This is the pressure body of an air gripper, at 0.6 MPa on dry air. Datum: centre of the lower face, Z up.
- Below, a housing: 26 mm seat, 4 mm dowel at (-26, 12), four M4 screws at (±8.5, ±17) entering 8 mm.
- Inside: a 40 mm piston, 16 mm thick with its bumpers, travelling 13 mm. Its 20 mm rod leaves downwards through a bush 24 x 10 and a lip seal 28 x 4.
- Closing the top: a cap 6 mm thick, 40 mm across with a 42 mm flange 1.5 thick at its outer face, held by a DIN 472 ring 42 x 1.75.
- On top, the host: 42 mm spigot 3 high, M6 screws at (±24, ±18), 4 mm pin at (-26, 0).
- Two M5 air fittings.
- Position switches in slots 5.4 wide at the mouth, 6.2 inside, 4.4 deep.
- 1,200 a year.

The switch slots run the full height, so an extruded 6063 profile gives them for nothing, two in front and two behind. It is 61 x 48 mm. About 3 mm of wall stays between slot and barrel, where 0.6 MPa makes 0.6 x 20/3 = 4 MPa. The ring's groove leaves only 0.8 mm, but it lies outside the seals.

The height adds up from inside: an 18 mm floor, 29 mm for piston and stroke, 6 mm of cap, then the ring and the host's spigot, 58 mm in all. The barrel is hard anodised, because the seal runs on it without oil.

The floor holds the bush with the seal above it, on the pressure side, under a 2.5 mm lip. The bush stops 1 mm above the lower face. If its 24 mm seat ran on through the 26 mm spigot, only 1 mm of wall would be left there.

The M5 ports lead through 2 mm passages to the two ends of the barrel, and the piston's seal stays between them over the whole stroke. A 20 degree ramp leads the seals in.

CAD program (CadQuery, mm):

```python
"""Cylinder."""

import cadquery as cq
from math import radians, tan

PITCH = {3: 0.5, 4: 0.7, 5: 0.8, 6: 1.0, 8: 1.25}
TAP_DRILL = {3: 2.5, 4: 3.3, 5: 4.2, 6: 5.0, 8: 6.8}
DRILL_POINT = 140
LEAD_IN = 0.5
EDGE_BREAK = 0.3
PRESS = 0.02
PISTON_STROKE = 13
PIN_SLIP = 0.02
CYL_W, CYL_D, CYL_H, CYL_R = 61, 48, 58, 5
BORE = 40
RECESS_D = 42  # H9, locates the gripper on its host
ANODISE_ROOM = 0.05  # recess and barrel are bored so much over size; the hard anodising takes half of it back
SWITCH_X, SWITCH_MOUTH, SWITCH_DEPTH = 14.2, 5.4, 4.4
SWITCH_W, SWITCH_LIP, SWITCH_R = 6.2, 1.2, 1.5  # undercut that keeps a switch in
FLOOR_H = 18
SPIGOT_D, SPIGOT_H, SPIGOT_PLAY = 26, 2.5, 0.06
ROD_HOLE_D = 21
BUSH_D, BUSH_L, BUSH_AT = 24, 10, 1
ROD_SEAL_D = 28
ROD_SEAL_ROOM = 4.5
ROD_SEAL_AT = BUSH_AT + BUSH_L
RING_GROOVE_D = 44.5
RING_GROOVE_W = 1.85
SEAL_RAMP_W, SEAL_RAMP_H = 0.4, 1.1  # 20 degree lead-in for the seals
CORNER_X, CORNER_Y = 24, 18
TOP_THREAD, TOP_THREAD_L = 6, 12  # M6 x 1 top mounting
HOST_PIN, HOST_PIN_L = (-26, 0), 5  # 4 H9 pin hole that clocks the gripper on its host
CYL_SCREW = 4
CYL_THREAD_L = 10
CYL_SCREW_X, CYL_SCREW_Y = 8.5, 17  # 1.5 d from the spigot's seat; a driver reaches them from below, through the housing
CYL_DOWEL = (-26, 12)  # clocks the cylinder on the housing
PORT_THREAD, PORT_THREAD_L, PORT_DRILL_L, PASSAGE_D = 5, 6, 8, 2  # M5 x 0.8 air ports
PISTON_T = 11
BUMPER_T = 2.5
CAP_T = 6
CAP_FLANGE_T = 1.5
CAP_AT = FLOOR_H + PISTON_STROKE + PISTON_T + 2 * BUMPER_T
RING_AT = CAP_AT + CAP_T
PORT_HEIGHTS = (FLOOR_H + 1.5, CAP_AT - 2)
DOWEL_D = 4
DOWEL_IN = 8
DOWEL_DRILL = 3.8
DOWEL_CHIP_ROOM = 2
SIDES = (1, -1)
CORNERS = [(i * CORNER_X, j * CORNER_Y) for i, j in ((1, 1), (-1, 1), (-1, -1), (1, -1))]
CYL_SCREWS = [(i * CYL_SCREW_X, j * CYL_SCREW_Y) for j in SIDES for i in (j, -j)]


def point_length(d):
    return d / 2 / tan(radians(DRILL_POINT / 2))


def drill_depth(thread, length):
    """A blind hole is drilled three pitches deeper than its thread."""
    return length + 3 * PITCH[thread]


def bore(at, into, *steps, mouth=0.0, point=False):
    """The room of a stepped hole. Each step is a diameter and the depth at which it ends."""
    first, (last, end) = steps[0][0], steps[-1]
    outline, depth = [(0, 0)] + [(first / 2 + mouth, 0)] * bool(mouth), mouth
    for d, to in steps:
        outline += [(d / 2, depth), (d / 2, to)]
        depth = to
    outline.append((0, end + point * point_length(last)))
    room = cq.Workplane("XZ").polyline(outline).close().revolve(360, (0, 0, 0), (0, 1, 0))
    return room.val().moved(cq.Plane(origin=at, normal=into).location)


def tapped(at, into, thread, length):
    """The room of a blind tapped hole."""
    return bore(at, into, (thread, length), (TAP_DRILL[thread], drill_depth(thread, length)), point=True)


def dowel_hole(at, into, fit, length):
    """The room of a blind reamed hole, by fit wider than its dowel."""
    return bore(at, into, (DOWEL_D + fit, length), (DOWEL_DRILL, length + DOWEL_CHIP_ROOM), mouth=EDGE_BREAK, point=True)


def switch_groove():
    flare = SWITCH_LIP + (SWITCH_W - SWITCH_MOUTH) / 2
    half = [(SWITCH_W / 2, -SWITCH_DEPTH), (SWITCH_W / 2, -flare), (SWITCH_MOUTH / 2, -SWITCH_LIP), (SWITCH_MOUTH / 2, 0)]
    return (
        cq.Workplane("XY")
        .polyline(half + [(-x, y) for x, y in half[::-1]])
        .close()
        .extrude(CYL_H)
        .edges("|Z")
        .edges("<Y")
        .fillet(SWITCH_R)
    )


def cylinder_bore():
    """Radius and height down the bore: recess, cap shoulder, barrel, the lip over the rod seal, bush seat."""
    recess, barrel, lip = (RECESS_D + ANODISE_ROOM) / 2, (BORE + ANODISE_ROOM) / 2, BUSH_D / 2 + EDGE_BREAK
    return [
        (recess + LEAD_IN, CYL_H), (recess, CYL_H - LEAD_IN), (recess, RING_AT - CAP_FLANGE_T),
        (barrel + SEAL_RAMP_W, RING_AT - CAP_FLANGE_T), (barrel, RING_AT - CAP_FLANGE_T - SEAL_RAMP_H), (barrel, FLOOR_H),
        (lip + LEAD_IN, FLOOR_H), (lip, FLOOR_H - LEAD_IN), (lip, ROD_SEAL_AT),
        (BUSH_D / 2, ROD_SEAL_AT - EDGE_BREAK), (BUSH_D / 2, BUSH_AT), (ROD_HOLE_D / 2, BUSH_AT),
    ]


cylinder = (
    cq.Workplane("XY")
    .box(CYL_W, CYL_D, CYL_H, centered=(True, True, False))
    .edges("|Z")
    .fillet(CYL_R)
    .faces("|Z")
    .edges()
    .chamfer(EDGE_BREAK)
)
for i in SIDES:
    groove = switch_groove().translate((i * SWITCH_X, CYL_D / 2, 0))
    cylinder = cylinder.cut(groove).cut(groove.rotate((0, 0, 0), (0, 0, 1), 180))

spigot = (
    cq.Workplane("XY")
    .circle((SPIGOT_D - SPIGOT_PLAY) / 2)
    .extrude(-SPIGOT_H)
    .faces("<Z")
    .edges()
    .chamfer(LEAD_IN)
)
barrel_room = (
    cq.Workplane("XZ")
    .polyline([(0, CYL_H), *cylinder_bore(), (ROD_HOLE_D / 2, -SPIGOT_H), (0, -SPIGOT_H)])
    .close()
    .revolve(360, (0, 0, 0), (0, 1, 0))
)
ring_groove = cq.Workplane("XY", origin=(0, 0, RING_AT)).circle(RING_GROOVE_D / 2).extrude(RING_GROOVE_W)
rod_seal_room = cq.Workplane("XY", origin=(0, 0, ROD_SEAL_AT)).circle(ROD_SEAL_D / 2).extrude(ROD_SEAL_ROOM)
cylinder = cylinder.union(spigot).cut(barrel_room).cut(ring_groove).cut(rod_seal_room)

# The host's screws and pin above, the housing's below
for x, y in CORNERS:
    cylinder = cylinder.cut(tapped((x, y, CYL_H), (0, 0, -1), TOP_THREAD, TOP_THREAD_L))
cylinder = cylinder.cut(dowel_hole((*HOST_PIN, CYL_H), (0, 0, -1), PIN_SLIP, HOST_PIN_L))
for x, y in CYL_SCREWS:
    cylinder = cylinder.cut(tapped((x, y, 0), (0, 0, 1), CYL_SCREW, CYL_THREAD_L))
cylinder = cylinder.cut(dowel_hole((*CYL_DOWEL, 0), (0, 0, 1), -PRESS, DOWEL_IN))

# The lower port closes the fingers, the upper one opens them
for z in PORT_HEIGHTS:
    port = (CYL_W / 2, 0, z), (-1, 0, 0)
    cylinder = cylinder.cut(
        bore(*port, (PORT_THREAD, PORT_THREAD_L), (TAP_DRILL[PORT_THREAD], PORT_DRILL_L), point=True)
    )
    cylinder = cylinder.cut(bore(*port, (PASSAGE_D, CYL_W / 2)))

result = cylinder
```
